- Front cover of a petrol slope mower. It keeps rain and branches off and lets engine heat out.
- Sits between side plates 590.5 mm apart, flush with their edges: a vertical nose; a corner 108 mm below the top; a 33° slope blended into the flat top at 620 mm radius. The top ends 492 mm behind the nose, and the nose 292 mm below the top.
- Ribs 6.4 mm thick weld under both side edges and take the fixing screws.
- Two lamps on the nose, 192 mm either side of centre, 211 mm below the top: M4 x 14 screws 98 mm apart, which end 9 mm behind the nose's outer face, and a 4 mm lead in the middle; the right lamp has a second lead there, which goes on to the left one.
- Lamp-lead ties snap into 5 mm holes: nose centre, 187 mm down; and 263 mm right of centre, 441 mm behind the nose and 327 mm along the curve from the flat top.
- Batteries stand 12 mm behind the nose's outer face.
- 500 a year.

At 500 a year a pressed hood would need costly tooling. One sheet of DC01, 1.9 mm thick, can be cut flat, rolled to the 620 mm curve and folded at the nose, because the shape curves in one direction only.

It is 589.5 mm wide, which leaves 0.5 mm at each side plate. Behind the nose sheet there are still 10 mm to the batteries, but put in from the front, the inner screw of each lamp would point at a battery and end 3 mm from it, so a knock on the lamp could drive it in. These two screws are therefore put in from behind, with their round heads toward the batteries and their nuts on the lamps; that leaves 7 mm. The free rear edge has a 14 mm lip turned down to stiffen it; the welded ribs stiffen the sides.

The vents are in the curve: eight slanted openings in two rows, with three chevrons and an arrow between them. Together they open about 100 cm². They also let in some 3% of the rain that falls on the hood, onto the engine and the sealed batteries, so the battery terminals need rubber boots. They are cut before rolling, as are the lamp and tie holes. Each lamp has a 10 mm hole for its lead and two of 4.5 mm for its screws. The right lamp's two leads, 4 mm each, would fill a hole of 8 mm and leave nothing for the powder coat; 10 mm leaves 2 mm for coat and play, and the lamps still cover the holes.

The hood is powder coated once its ribs are welded on.

The model, in CadQuery:

```python
"""Hood, as it sits on the mower: z = 0 is the ground and the top is at z = 562; the nose's outer face is at y = -460 and looks toward -y; +x is the mower's left."""

import math
import cadquery as cq

SIDES = (1, -1)  # left, right
COVER_T = 1.9
PLATE_T = 4.76
CLEAR = {3: 3.4, 4: 4.5, 6: 6.6, 8: 9, 10: 11, 12: 13}  # clearance holes by thread
HALF = 300  # over the side plates
INNER = HALF - PLATE_T
NOSE_Y, NOSE_TOP, NOSE_LOW = -460, 454, 267
TOP_Z, HOOD_SLOPE, HOOD_R, HOOD_END = 562, 33, 620, 32
KNEE_Y = NOSE_Y + (TOP_Z - NOSE_TOP) / math.tan(math.radians(HOOD_SLOPE))
COVER_HALF, COVER_R, LIP = INNER - 0.5, 1.9, 14
HOOD_LINE = [(HOOD_END, TOP_Z - LIP), (HOOD_END, TOP_Z), (KNEE_Y, TOP_Z), (NOSE_Y, NOSE_TOP), (NOSE_Y, NOSE_LOW + 3)]
HOOD_RADII = [COVER_R, HOOD_R - COVER_T, COVER_R]
CROWN_Y = KNEE_Y + HOOD_R * math.tan(math.radians(HOOD_SLOPE / 2))  # where the roll begins
VENT_FIRST, VENT_PITCH, VENT_X = 63, 53, 97  # along the roll from the crown, and across
DIAMOND = [(0, 0), (21, 21), (21, 50), (0, 30)]
CHEVRON, ARROW, ARROW_AT = (31, 24, 18), (25, 22, 34), 215  # half width, sweep, depth
TIE_HOLE, TIE_X, TIE_TOP_Y, TIE_ARC, TIE_NOSE_Z = 5, -263, -19, 327, 375  # cable ties of the lamp lead
LAMP_X = 192
LAMP_Z = 351
LAMP_SCREW = 49
LAMP_HOLE = 10  # passes the right lamp's two 4 mm leads once it is powder coated


def toward(point, length, angle):
    return point[0] + length * math.cos(angle), point[1] + length * math.sin(angle)


def folds(line, t, radii):
    """Each bend of a sheet that lies to the left of a line of corners: centre, signed radius of the line, heading before it, turn."""
    headings = [math.atan2(b[1] - a[1], b[0] - a[0]) for a, b in zip(line, line[1:])]
    for corner, before, after, inside in zip(line[1:], headings, headings[1:], radii):
        turn = (after - before + math.pi) % math.tau - math.pi
        r = inside + t if turn > 0 else -inside
        yield toward(toward(corner, -r * math.tan(turn / 2), before), r, before + math.pi / 2), r, before, turn


def folded(line, t, radii):
    """The section of that sheet."""
    bends = list(folds(line, t, radii))
    section = cq.Workplane("YZ").moveTo(*line[0])
    for centre, r, heading, turn in bends:
        start, middle, end = [toward(centre, r, heading + f * turn - math.pi / 2) for f in (0, 0.5, 1)]
        section = section.lineTo(*start).threePointArc(middle, end)
    section = section.lineTo(*line[-1]).lineTo(*toward(line[-1], t, heading + turn + math.pi / 2))
    for centre, r, heading, turn in reversed(bends):
        start, middle, end = [toward(centre, r - t, heading + f * turn - math.pi / 2) for f in (1, 0.5, 0)]
        section = section.lineTo(*start).threePointArc(middle, end)
    return section.lineTo(*toward(line[0], t, bends[0][2] + math.pi / 2)).close()


def vents():
    """Each opening in the hood's roll, as corners (across, along the roll from the crown)."""
    rows = [VENT_FIRST + k * VENT_PITCH for k in range(4)]
    shapes = [[(s * (VENT_X + x), at + y) for x, y in DIAMOND] for s in SIDES for at in rows]
    for at, (half, back, depth) in [(at + 3, CHEVRON) for at in rows[:3]] + [(ARROW_AT, ARROW)]:
        shapes.append([(0, at), (half, at + back), (half, at + back + depth), (0, at + depth), (-half, at + back + depth), (-half, at + back)])
    return shapes


def on_roll(along):
    """The plane that touches the hood so far down its roll."""
    a = along / HOOD_R
    return cq.Plane(
        origin=(0, CROWN_Y - HOOD_R * math.sin(a), TOP_Z - HOOD_R * (1 - math.cos(a))),
        xDir=(-1, 0, 0),
        normal=(0, -math.sin(a), math.cos(a)),
    )


hood = folded(HOOD_LINE, COVER_T, HOOD_RADII).extrude(COVER_HALF, both=True)

for corners in vents():
    middle = sum(along for _, along in corners) / len(corners)
    hood = hood.cut(
        cq.Workplane(on_roll(middle))
        .polyline([(x, along - middle) for x, along in corners])
        .close()
        .extrude(3 * COVER_T, both=True)
    )

for plane in (
    cq.Workplane(on_roll(TIE_ARC)).center(-TIE_X, 0),
    cq.Workplane("XY", origin=(TIE_X, TIE_TOP_Y, TOP_Z)),
):
    hood = hood.cut(plane.circle(TIE_HOLE / 2).extrude(2 * COVER_T, both=True))

nose = cq.Workplane("XZ", origin=(0, NOSE_Y, 0))
hood = hood.cut(nose.pushPoints([(0, TIE_NOSE_Z)]).circle(TIE_HOLE / 2).extrude(-COVER_T))
hood = hood.cut(
    nose.pushPoints([(s * LAMP_X, LAMP_Z) for s in SIDES])
    .circle(LAMP_HOLE / 2)  # the lamp's lead
    .extrude(-COVER_T)
)
hood = hood.cut(
    nose.pushPoints([(s * LAMP_X + d * LAMP_SCREW, LAMP_Z) for s in SIDES for d in SIDES])
    .circle(CLEAR[4] / 2)  # its screws; the inner one goes in from behind, clear of the battery
    .extrude(-COVER_T)
)

result = hood
```
